- Front end of an air cylinder: closes the tube, guides the rod, and stops and cushions the piston. Datum: mounting face, depths inward; angles from the top, clockwise as seen from the front.
- Tube: 58 mm outside, seats at 26 mm. M54 × 1 internal thread from 29.4 to 34.1 mm, behind a 54.3 mm seat for a 50 × 1.5 O-ring.
- Piston stops at 35 mm; its 24 mm cushion ring reaches 19.5 mm, through a floating seal 24 × 34 × 5.
- Rod 20 mm; seal 20 × 27 × 4.6; bush 23 × 12, loaded 99 N sideways.
- 1/4 NPT port at 14 mm, −10°. Needle valve at 18 mm, +20°: M8 × 0.75, head 28.3 mm and 2.5 mm seat 19.2 mm from the axis.
- Machine: 30 × 2 mm boss; four 5/16-24 UNF on a 32 mm square; side pivots at 13 mm, 1/2-20 UNF, 16 mm shoulders 51 mm apart.
- Must line up with the tube's rear port and pivots.
- 1.5 MPa proof; 3,000 yearly.

Lining up is the hard part, since a thread stops where it likes. The cover is turned from aluminium bar, then milled while screwed into its own tube. The two stay together from then on.

Along the axis, the rod seal's groove starts 1 mm outside the mounting face, inside the boss, which saves length. The bush seat follows from 4.4 to 16.4 mm and holds the bush over its whole length. Behind it lies the 28 mm cushion cavity.

The front port is drilled deep enough to break into that cavity, but the bush seat covers more than half of the hole. That is the price of a short cover.

The O-ring groove is 51.9 mm in diameter, which squeezes the ring by about 20 %. Some 4.7 mm of thread carries the proof thrust of 3.5 kN. A 3.3 mm hole, drilled from the inner face, takes cushion air to the needle.

The part in CadQuery (millimetres):

```python
"""Rod cover. Front cover; z = 0 is the mounting face, z runs inward and +x is the top."""

import math
import cadquery as cq

UNF_1_2_D, UNF_1_2_CORE = 12.7, 11.5  # 1/2-20 UNF: rod end and pivot seats
UNF_5_16_D, UNF_5_16_CORE = 7.94, 6.9  # 5/16-24 UNF: mounting holes
NPT_1_4_D, NPT_1_4_CORE = 13.1, 11.4  # 1/4 NPT ports, ASME B1.20.1: the tap cuts the 1 in 16 taper, 13.62 at the mouth; drawn plain, at its size 8 mm down
M54_D = 54  # M54 x 1: cover in tube; the two are milled as a matched pair
M8_D, M8_CORE = 8, 7.2  # M8 x 0.75: retainer in cover
EDGE = 0.5  # edge break and lead-in
FINE_EDGE, THREAD_LEAD = 0.3, 0.8
ROD_D = 20
BODY_D = 58
BODY_R = BODY_D / 2
COVER_L, COVER_FLATS = 26, 55
BOSS_D, BOSS_H = 30, 2  # locating boss on the mounting face
FRONT_WALL = 35
GASKET_D = 51.9
GASKET_W = 2
GASKET_LAND = 1.2  # keeps the gasket off the shoulder and beyond the tube's cone
GASKET_Z = COVER_L + GASKET_LAND
PORT_ANGLE, NEEDLE_ANGLE = -10, 20
PORT_Z, NEEDLE_Z, PIVOT_Z = 14, 18, 13  # measured from the end face
NPT_HAND_TIGHT = 5.8
NPT_PROJECTION = 8.5  # of a short taper tap beyond the L1 ring
PORT_THREAD_L = NPT_HAND_TIGHT + NPT_PROJECTION  # to the tap's tip; above its two lead threads, 11.5 is full thread
PORT_DEPTH, PORT_MOUTH_D = 16.5, 14.4  # the tap drill opens into the cavity and is the enlarged throat
PIVOT_D, PIVOT_SINK = 16, 2  # a pivot seat in each flat
PIVOT_THREAD_L, PIVOT_DEPTH = 9.3, 11.5
MOUNT_PITCH, MOUNT_THREAD_L, MOUNT_DEPTH = 32, 16, 18
DRILL_POINT = 140
CAVITY_D = 28
CAVITY_R = CAVITY_D / 2
CUSHION_GROOVE_D, CUSHION_GROOVE_W, CUSHION_LAND = 34, 5, 1.5
FRONT_CUSHION_GROOVE = (FRONT_WALL - CUSHION_LAND - CUSHION_GROOVE_W, FRONT_WALL - CUSHION_LAND)
SPOT_D, SPOT_R = 12, 28.3  # spot face under the valve, and its radius on the cover
VALVE_GLAND_D, VALVE_GLAND_L = 8.6, 1.5
VALVE_THREAD_L, VALVE_CORE_L = 6.5, 7.7
CHAMBER_D, VALVE_DEPTH = 5, 9.1  # the needle's chamber is narrow, to keep a wall to the port
SEAT_D, SEAT_END = 2.5, 13.5  # needle seat, through to the cavity
BLEED_D, BLEED_R = 3.3, 21.1  # bleed hole from the inner face to the needle's chamber
LIP_D = 21
ROD_GROOVE_D, ROD_GROOVE_W, ROD_GROOVE_Z = 27, 4.6, -1
BUSH_D = 23
BUSH_L = 12
BUSH_Z = 4.4
CAVITY_FRONT = BUSH_Z + BUSH_L  # the seat holds the bush over its whole length
RING_D = 24


def turned(*points):
    """A shape turned about the z axis from its (radius, z) outline."""
    return cq.Workplane("XZ").polyline(points).close().revolve(360, (0, 0, 0), (0, 1, 0))


def radial(angle, z, r):
    """A plane on the cylinder whose z points outward and whose x points to the front."""
    a = math.radians(angle)
    return cq.Plane(
        origin=(r * math.cos(a), r * math.sin(a), z),
        xDir=(0, 0, -1),
        normal=(math.cos(a), math.sin(a), 0),
    )


def on_bleed(z):
    """A plane on the line of the bleed holes."""
    a = math.radians(NEEDLE_ANGLE)
    return cq.Plane(origin=(BLEED_R * math.cos(a), BLEED_R * math.sin(a), z))


def sink(place, d, depth):
    """The tool for a flat-bottomed hole."""
    return cq.Workplane(place).circle(d / 2).extrude(-depth)


def point_length(d):
    return d / 2 / math.tan(math.radians(DRILL_POINT / 2))


def drill(place, d, depth):
    """The tool for a hole that ends in the drill's point."""
    bottom = place.toWorldCoords((0, 0, -depth))
    point = cq.Solid.makeCone(d / 2, 0, point_length(d), bottom, place.zDir * -1)
    return sink(place, d, depth).union(cq.Workplane(obj=point))


def countersink(place, d):
    """The tool for a 90 degree lead-in that is d across at the face."""
    return cq.Workplane(obj=cq.Solid.makeCone(d / 2, 0, d / 2, place.origin, place.zDir * -1))


def cover_features(body):
    """Flats, pivot seats, port, valve seat and mounting holes of the cover."""
    for side in (90, -90):
        flat = radial(side, COVER_L / 2, COVER_FLATS / 2)
        body = body.cut(cq.Workplane(flat).rect(COVER_L, BODY_D).extrude(BODY_D - COVER_FLATS))
        seat = radial(side, PIVOT_Z, COVER_FLATS / 2)
        body = (
            body.cut(sink(seat, PIVOT_D, PIVOT_SINK))
            .cut(sink(seat, UNF_1_2_D, PIVOT_THREAD_L))
            .cut(sink(seat, UNF_1_2_CORE, PIVOT_DEPTH))
            .cut(countersink(seat, PIVOT_D + 2 * FINE_EDGE))
        )

    port = radial(PORT_ANGLE, PORT_Z, BODY_R)
    body = (
        body.cut(sink(port, NPT_1_4_D, PORT_THREAD_L))
        .cut(sink(port, NPT_1_4_CORE, PORT_DEPTH))
        .cut(countersink(port, PORT_MOUTH_D))
    )

    valve = radial(NEEDLE_ANGLE, NEEDLE_Z, SPOT_R)
    body = (
        body.cut(cq.Workplane(valve).circle(SPOT_D / 2).extrude(BODY_R - SPOT_R + 1))
        .cut(sink(valve, VALVE_GLAND_D, VALVE_GLAND_L))
        .cut(sink(valve, M8_D, VALVE_THREAD_L))
        .cut(sink(valve, M8_CORE, VALVE_CORE_L))
        .cut(sink(valve, CHAMBER_D, VALVE_DEPTH))
        .cut(sink(valve, SEAT_D, SPOT_R - SEAT_END))
        .cut(countersink(valve, VALVE_GLAND_D + 2 * FINE_EDGE))
    )

    for x in (-MOUNT_PITCH / 2, MOUNT_PITCH / 2):
        for y in (-MOUNT_PITCH / 2, MOUNT_PITCH / 2):
            mount = cq.Plane(origin=(x, y, 0), xDir=(1, 0, 0), normal=(0, 0, -1))
            body = (
                body.cut(sink(mount, UNF_5_16_D, MOUNT_THREAD_L))
                .cut(drill(mount, UNF_5_16_CORE, MOUNT_DEPTH))
                .cut(countersink(mount, UNF_5_16_D + 2 * FINE_EDGE))
            )
    return body


def groove(z0, z1, d0, d1):
    """The tool for a square groove between two heights and two diameters."""
    return turned((d0 / 2, z0), (d1 / 2, z0), (d1 / 2, z1), (d0 / 2, z1))


COVER_OUTSIDE = [(M54_D / 2 - THREAD_LEAD, FRONT_WALL), (M54_D / 2, FRONT_WALL - THREAD_LEAD), (M54_D / 2, COVER_L), (BODY_R - FINE_EDGE, COVER_L),
                 (BODY_R, COVER_L - FINE_EDGE), (BODY_R, EDGE), (BODY_R - EDGE, 0), (BOSS_D / 2, 0), (BOSS_D / 2, EDGE - BOSS_H), (BOSS_D / 2 - EDGE, -BOSS_H)]
COVER_INSIDE = [(CAVITY_R + EDGE, FRONT_WALL), (CAVITY_R, FRONT_WALL - EDGE), (CAVITY_R, CAVITY_FRONT), (BUSH_D / 2 + FINE_EDGE, CAVITY_FRONT),
                (BUSH_D / 2, CAVITY_FRONT - EDGE), (BUSH_D / 2, BUSH_Z), (LIP_D / 2, BUSH_Z), (LIP_D / 2, FINE_EDGE - BOSS_H), (LIP_D / 2 + FINE_EDGE, -BOSS_H)]


def to_axis(outline):
    """The turned solid between an outline and the axis."""
    return turned((0, outline[0][1]), *outline, (0, outline[-1][1]))


cover = (
    to_axis(COVER_OUTSIDE)
    .cut(to_axis(COVER_INSIDE))
    .cut(groove(GASKET_Z, GASKET_Z + GASKET_W, GASKET_D, BODY_D))
    .cut(groove(ROD_GROOVE_Z, ROD_GROOVE_Z + ROD_GROOVE_W, ROD_D, ROD_GROOVE_D))
    .cut(groove(*FRONT_CUSHION_GROOVE, RING_D, CUSHION_GROOVE_D))
)
cover = cover_features(cover)
cover = cover.cut(sink(on_bleed(FRONT_WALL), BLEED_D, FRONT_WALL - NEEDLE_Z))

result = cover
```
